Fill the free room beside the drone's hull with buoyancy good for 300 m. One float per side, 80 a year, and we can keep only one mould for it. Port side, x outboard, y aft, z up from the floor:

- Deck underside z 186, four M5 threads at x 102, y ±97 and ±157.
- Top float: hangs down past the deck's edge to z 180, from x 115 outward.
- Hull: 140 mm tube, centre x 0, z 110, with its ends near y ±165.
- Battery: 65 mm tube, centre x 93, z 55.
- Frames at y ±130, 12 thick: out to x 85 up to the deck, 40 mm radius round the battery, and a leg out to x 132 below z 55.
- Upright thruster: 132 mm duct at x 148, y 0. Its post and screws reach in to x 63, y ±33.
- Wash from the corner thrusters: nearest edge from (140, ±187) to (163, ±154).

Stay within x 170, y ±200, and above z 35. The screws must stay tight although the float's material may creep.

One mould for two sides means a shape that is the same fore and aft: turned half round, the port float becomes the starboard one. It is cast in closed-cell polyurethane foam of 290 kg/m³, which lifts 0.735 kg per litre in the sea, and sealed with paint.

The two-part mould sets 1° of draft and a parting line at the shoulder, z 179.5. Above that only a pad, out to x 112, bears on the deck; further out the top float hangs 0.5 mm over the shoulder.

Gaps are small because each one is lost lift: 1 mm to the hull and 1.5 mm to battery and duct. The outer corners are cut 30 x 42 mm, about the angle of the wash, and the lower outer edge is rounded.

Each screw passes a recess from below and seats 43 mm under the deck. The hole leaves room for a metal sleeve, so the screw clamps metal and the foam can creep without loosening it. The weak place is the neck beside the thruster's post, about 40 mm wide.

The model, in build123d:

```python
"""Flank float. Lies as on the vehicle's port side."""

import math
from build123d import *

SIDES = (1, -1)  # port, starboard
BELOW, ABOVE = (Align.CENTER, Align.CENTER, Align.MAX), (Align.CENTER, Align.CENTER, Align.MIN)
SIDE_X = 148
PAD_X = 71
DECK_Z = 186
POST_T = 10
SHORT_POST = (65, 16, 54)
HULL_Z = 110
HULL_D = 140
FRAME_Y, FRAME_T = (-130, 130), 12
FRAME_RING_R = 40
ARM_X = 85
BATTERY_X, BATTERY_Z, BATTERY_D = 93, 55, 65
SCALLOP_R = 67.5
FOAM_DRAFT = 1
FLANK_TOP, FLANK_FOOT, FLANK_BILGE_R, FLANK_GAP = 179.5, 42, 33, 1
FLANK_INNER, FLANK_PAD_X, FLANK_OUTER, FLANK_END = 20, 112, 163, 194
FLANK_CORNER = (30, 42)  # cut away along the level thrusters' wash
FLANK_X, FLANK_Y, FLANK_SEAT, FLANK_PITCH = 102, 127, 43, 60
WASHER_D = 15
SLEEVE_D = 8
FLANK_SCREWS = [(side * FLANK_X, end * FLANK_Y + way * FLANK_PITCH / 2) for side in SIDES for end in SIDES for way in SIDES]


def flank_plan():
    """The port flank float from above, notched for saddles, end caps and the side thruster with its post."""
    frame, notch, cap = FRAME_Y[1], FRAME_T / 2 + FLANK_GAP, HULL_D / 2 + 4
    corner = [(FLANK_OUTER - FLANK_CORNER[0], FLANK_END), (FLANK_OUTER, FLANK_END - FLANK_CORNER[1])]
    half = [(FLANK_INNER, frame - notch), (ARM_X + 1.5, frame - notch), (ARM_X + 1.5, frame + notch), (cap, frame + notch), (cap, FLANK_END), *corner]
    with BuildSketch() as plan:
        Polygon(*[(x, -y) for x, y in half], *reversed(half), align=None)
        fillet([v for v in plan.vertices() if v.X > FLANK_PAD_X], 20)
        with Locations((SIDE_X, 0)):
            SlotCenterPoint((SCALLOP_R, 0), (0, 0), 2 * SCALLOP_R, mode=Mode.SUBTRACT)
            Rectangle(PAD_X + POST_T + 7, SHORT_POST[0] + 4, align=(Align.MAX, Align.CENTER), mode=Mode.SUBTRACT)
        fillet([v for v in plan.vertices() if v.X > SIDE_X and abs(v.Y) < SCALLOP_R + 1] + [v for v in plan.vertices() if abs(v.Y) == FLANK_END and v.X < ARM_X], 8)
    return plan.sketch


slope, hull, battery = math.tan(math.radians(FOAM_DRAFT)), HULL_D / 2 + FLANK_GAP, BATTERY_D / 2 + 1.5
roof, skirt, side = BATTERY_Z + battery, BATTERY_X + battery + slope * (BATTERY_Z - FLANK_FOOT), FLANK_OUTER - slope * (FLANK_TOP - FLANK_FOOT - FLANK_BILGE_R) + 0.2
with BuildPart() as foam:
    extrude(Pos(0, 0, FLANK_TOP) * flank_plan(), FLANK_FOOT - FLANK_TOP, taper=FOAM_DRAFT)
    with BuildSketch(Plane.XY.offset(FLANK_TOP)):  # the pad that bears on the deck
        add(flank_plan())
        Rectangle(2 * FLANK_PAD_X, 2 * FLANK_END, mode=Mode.INTERSECT)
    extrude(amount=DECK_Z - FLANK_TOP, taper=FOAM_DRAFT)
    with BuildSketch(Plane.XZ):  # room for hull and battery, and the round bilge
        with BuildLine():
            RadiusArc((0, HULL_Z + hull), (hull, HULL_Z), hull)
            Polyline((hull, HULL_Z), (hull + slope * (HULL_Z - roof), roof), (BATTERY_X, roof))
            RadiusArc((BATTERY_X, roof), (BATTERY_X + battery, BATTERY_Z), battery)
            Polyline((BATTERY_X + battery, BATTERY_Z), (skirt, FLANK_FOOT), (side - FLANK_BILGE_R, FLANK_FOOT + 0.5))
            RadiusArc((side - FLANK_BILGE_R, FLANK_FOOT + 0.5), (side, FLANK_FOOT + FLANK_BILGE_R), -FLANK_BILGE_R - 1)
            Polyline((side, FLANK_FOOT + FLANK_BILGE_R), (side + 5, FLANK_FOOT + FLANK_BILGE_R), (side + 5, 0), (0, 0), (0, HULL_Z + hull))
        make_face()
    extrude(amount=FLANK_END, both=True, mode=Mode.SUBTRACT)
    with BuildSketch(Plane.XY.offset(BATTERY_Z + FRAME_RING_R + 7)):  # room for the frames' rings
        with Locations(*[(0, y) for y in FRAME_Y]):
            Rectangle(BATTERY_X + FRAME_RING_R + 2, FRAME_T + 5, align=(Align.MIN, Align.CENTER))
    extrude(amount=FLANK_FOOT - BATTERY_Z - FRAME_RING_R - 8, taper=-FOAM_DRAFT, mode=Mode.SUBTRACT)
    with Locations(*[(x, y, DECK_Z - FLANK_SEAT) for x, y in FLANK_SCREWS if x > 0]):
        Cone(SLEEVE_D / 2 + 0.7, SLEEVE_D / 2 + 0.1, FLANK_SEAT, align=ABOVE, mode=Mode.SUBTRACT)
        Cone(WASHER_D / 2 + 1.6, WASHER_D / 2 + 0.5, 62, align=BELOW, mode=Mode.SUBTRACT)

result = foam.part
```
